A scrubbing brush's drive shaft turns at 900 rpm in this housing, which sits in a 26.2 mm hole in a 5 mm plate and is held by three M4 screws on a 36 mm circle, tapped into the plate from its outer face. With z = 0 on the plate's inner, wet face and z pointing outward, it must seat two 10 × 19 × 5 mm ball bearings between z = 7 and 17 and a 12 × 19 × 3 mm lip seal on the wet side. A belt pulls the shaft sideways with up to 90 N at z = 23, the brush's coupling begins at z = −2 and a 45 mm pulley at z = 18; we build 1,500 a year.

The belt pulls outside the bearings, so the outer one carries 90 × 13.5 / 5 = 243 N. Both seats must be in line, and that asks for one bore cut in one setting: a turned part. Aluminium is strong enough with 3.5 mm of wall round the seats.

A 26 mm spigot centres it in the plate. A 46 mm flange, 3 mm thick, lies on the outer face and has three 4.5 mm holes.

The bearings go in from outside against a shoulder at z = 7. Its 16 mm bore touches only their outer rings. The seal enters from the wet side and stops at z = 3.5. The bearing seat is 19.02 mm, which leaves 0.02 mm for retaining compound, so no press fit has to be held.

The part in FreeCAD (millimetres):

```python
"""Bearing housing."""

import math
import FreeCAD as App
import Part
from FreeCAD import Vector

CLEAR4 = 4.5
BOND = 0.02
PLATE_T = 5
HOUSING_PCD = 36


def polar(r, angles, at=(0, 0)):
    return [(at[0] + r * math.cos(math.radians(a)), at[1] + r * math.sin(math.radians(a))) for a in angles]


def pegs(d, spots, z0, z1):
    """Upright pins, bosses or holes, d across."""
    return [Part.makeCylinder(d / 2, z1 - z0, Vector(x, y, z0)) for x, y in spots]


def turned(profile):
    """Round piece from its half section (radius, z)."""
    points = [Vector(r, 0, z) for r, z in profile]
    face = Part.Face(Part.makePolygon(points + points[:1]))
    return face.revolve(Vector(0, 0, 0), Vector(0, 0, 1), 360)


HOUSING_L = 17
BEARING_D = 19
HOUSING_SHOULDER = 7
SEAL_SEAT = 3.5
HOUSING_SEAT = BEARING_D + BOND
HOUSING = [(HOUSING_SEAT / 2 + 0.4, 0), (12.5, 0), (13, 0.5), (13, PLATE_T), (23, PLATE_T), (23, PLATE_T + 3), (13, PLATE_T + 3), (13, HOUSING_L - 0.5), (12.5, HOUSING_L), (HOUSING_SEAT / 2 + 0.4, HOUSING_L),
           (HOUSING_SEAT / 2, HOUSING_L - 0.4), (HOUSING_SEAT / 2, HOUSING_SHOULDER), (8, HOUSING_SHOULDER), (8, SEAL_SEAT), (HOUSING_SEAT / 2, SEAL_SEAT), (HOUSING_SEAT / 2, 0.5)]

part = turned(HOUSING)
part = part.cut(pegs(CLEAR4, polar(HOUSING_PCD / 2, (90, 210, 330)), PLATE_T, PLATE_T + 3))

result = part
Part.show(result)
```
